Needed: 10,000 compound gears a year for the second reduction in a micro servo. Each turns freely at about 2,075 rpm on a greased 1.492 mm shaft and stands on that shaft's 2.1 mm collar, the datum for heights.

A 10-tooth pinion of module 0.2, 5.7 mm away, drives it at 4.7 : 1, with teeth from -0.2 to 0.7 mm and 0.05 mm backlash. It drives a 28-tooth wheel of module 0.3, also 5.7 mm away, lying from 0.8 to 1.9 mm, at 2.8 : 1. Pressure angle is 25°, with pinions shifted +0.2 and wheels -0.2. The output gear's underside is at 2.1 mm, and 0.1 mm end float is wanted. The nearest case wall is 5.05 mm from the axis. Stall torque here is about 45 mN m. The shop's hobs start at module 0.3.

The driven side needs 47 teeth of module 0.2, too fine to hob here. Moulding in 16MnCr5 makes that wheel, the coarser 10-tooth pinion and the bore together, so neither set of teeth depends on a joint. Moulding scatters a 1.5 mm bore by about 0.5%, or ±0.0075 mm, which is nearly all of its 0.008 mm play on the shaft. The bore is therefore moulded undersize and honed to 1.5 mm after hardening.

The wheel's tips are 9.72 mm across and pass the wall with 0.19 mm to spare. It is 0.6 mm thick, 0.2 mm below the wheel that the pinion drives.

The pinion carries 45 mN m / 1.5 mm = 30 N. Module 0.3 and the +0.2 shift give it stout roots, with over 0.4 mm of steel between them and the 1.5 mm bore. Case-hardening protects flanks and bore.

Ground to 2.0 mm overall, the gear keeps its 0.1 mm float under the output gear. A 0.1 mm chamfer at the bore's lower end clears the corner at the shaft's collar.

CAD program (build123d, mm):

```python
"""Second gear."""

import math
from build123d import *

CUP_H = 8.1
MIDDLE_H = 11.3
SPIGOT_H = 0.5
MESH_1 = (0.2, 10, 40, 0.5, 0.05)
MESH_2 = (0.2, 10, 47, 0.6, 0.05)
MESH_3 = (0.3, 10, 28, 1.1, 0.02)
SHIFT, PRESSURE_ANGLE = 0.2, 25  # pinions are shifted out and wheels in
PINION_THINNING = 0.005  # the pinion's share of the backlash
WHEEL_GAP, END_FLOAT = 0.2, 0.1  # the gears are ground to length
THRUST_D = 1.5
TOOTH_CHAMFER = 0.1
PAD_H = 0.2
SHAFT_D = 1.5
LOW_SEAM = CUP_H
HIGH_SEAM = LOW_SEAM + MIDDLE_H
DECK_Z = HIGH_SEAM + SPIGOT_H
WHEEL_1_Z = DECK_Z + PAD_H
WHEEL_2_Z = WHEEL_1_Z + MESH_1[3] + WHEEL_GAP
WHEEL_3_Z = WHEEL_2_Z + MESH_2[3] + WHEEL_GAP
OUTPUT_Z = WHEEL_3_Z + MESH_3[3] + WHEEL_GAP
GEAR_2_L = OUTPUT_Z - END_FLOAT - WHEEL_2_Z
UP = (Align.CENTER, Align.CENTER, Align.MIN)
DOWN = (Align.CENTER, Align.CENTER, Align.MAX)
ABOVE = [0, 0, 1]


def tip_diameter(module, teeth, shift):
    return module * (teeth + 2 + 2 * shift)


def tooth_gaps(module, teeth, shift, thinning, angle=PRESSURE_ANGLE, turn=0):
    """The gaps of an involute gear, with a tooth on +X until it is turned. Each root is one round, tangent to both flanks."""
    alpha, pitch_r = math.radians(angle), module * teeth / 2
    base_r, root_r = pitch_r * math.cos(alpha), pitch_r - module * (1.25 - shift)
    end_r = tip_diameter(module, teeth, shift) / 2 + 0.02
    half_tooth = (module * (math.pi / 2 + 2 * shift * math.tan(alpha)) - thinning) / (2 * pitch_r) + math.tan(alpha) - alpha

    def flank_point(r):
        """x, y and the flank's slope at this radius."""
        roll = math.acos(min(base_r / r, 1))
        half_gap = math.pi / teeth - half_tooth + math.tan(roll) - roll
        return r * math.cos(half_gap), r * math.sin(half_gap), half_gap + roll

    low, foot_r = root_r, end_r
    while foot_r - low > 1e-6:
        r = (low + foot_r) / 2
        x, y, slope = flank_point(r)
        low, foot_r = (r, foot_r) if x - y * (1 - math.sin(slope)) / math.cos(slope) < root_r else (low, r)
    flank = [flank_point(foot_r + (end_r - foot_r) * (k / 6) ** 1.5)[:2] for k in range(7)]
    with BuildSketch() as gap:
        with BuildLine():
            for side in (1, -1):
                Spline(*[(x, side * y) for x, y in flank])
            for (x, y), r in ((flank[0], root_r), (flank[-1], end_r)):
                ThreePointArc((x, y), (r, 0), (x, -y))
        make_face()
    with BuildSketch() as gaps:
        with PolarLocations(0, teeth, start_angle=180 / teeth + turn):
            add(gap.sketch)
    return gaps.sketch


def pinion_d(mesh):
    return tip_diameter(mesh[0], mesh[1], SHIFT)


def wheel_d(mesh):
    return tip_diameter(mesh[0], mesh[2], -SHIFT)


def pinion_gaps(mesh):
    """One gap faces -X."""
    module, teeth = mesh[:2]
    return tooth_gaps(module, teeth, SHIFT, PINION_THINNING, turn=0 if teeth % 2 else 180 / teeth)


def wheel_gaps(mesh):
    module, _, teeth, _, backlash = mesh
    return tooth_gaps(module, teeth, -SHIFT, backlash - PINION_THINNING)


driven = MESH_2
driving = MESH_3
length = GEAR_2_L
bore_d = SHAFT_D
thrust_l = 0

face = driven[3]
with BuildPart() as wheel:
    Cylinder(wheel_d(driven) / 2, face, align=UP)
    extrude(wheel_gaps(driven), face, dir=ABOVE, mode=Mode.SUBTRACT)
with BuildPart() as gear:
    Cylinder(pinion_d(driving) / 2, length - thrust_l, align=UP)
    chamfer(gear.edges().group_by(Axis.Z)[-1], TOOTH_CHAMFER)
    extrude(pinion_gaps(driving), length, dir=ABOVE, mode=Mode.SUBTRACT)
    add(wheel.part)
    with Locations((0, 0, length)):
        if thrust_l:
            Cylinder(THRUST_D / 2, thrust_l, align=DOWN)
        Hole(bore_d / 2)
    Cone(bore_d / 2 + TOOTH_CHAMFER, bore_d / 2, TOOTH_CHAMFER, align=UP, mode=Mode.SUBTRACT)

result = gear.part
```
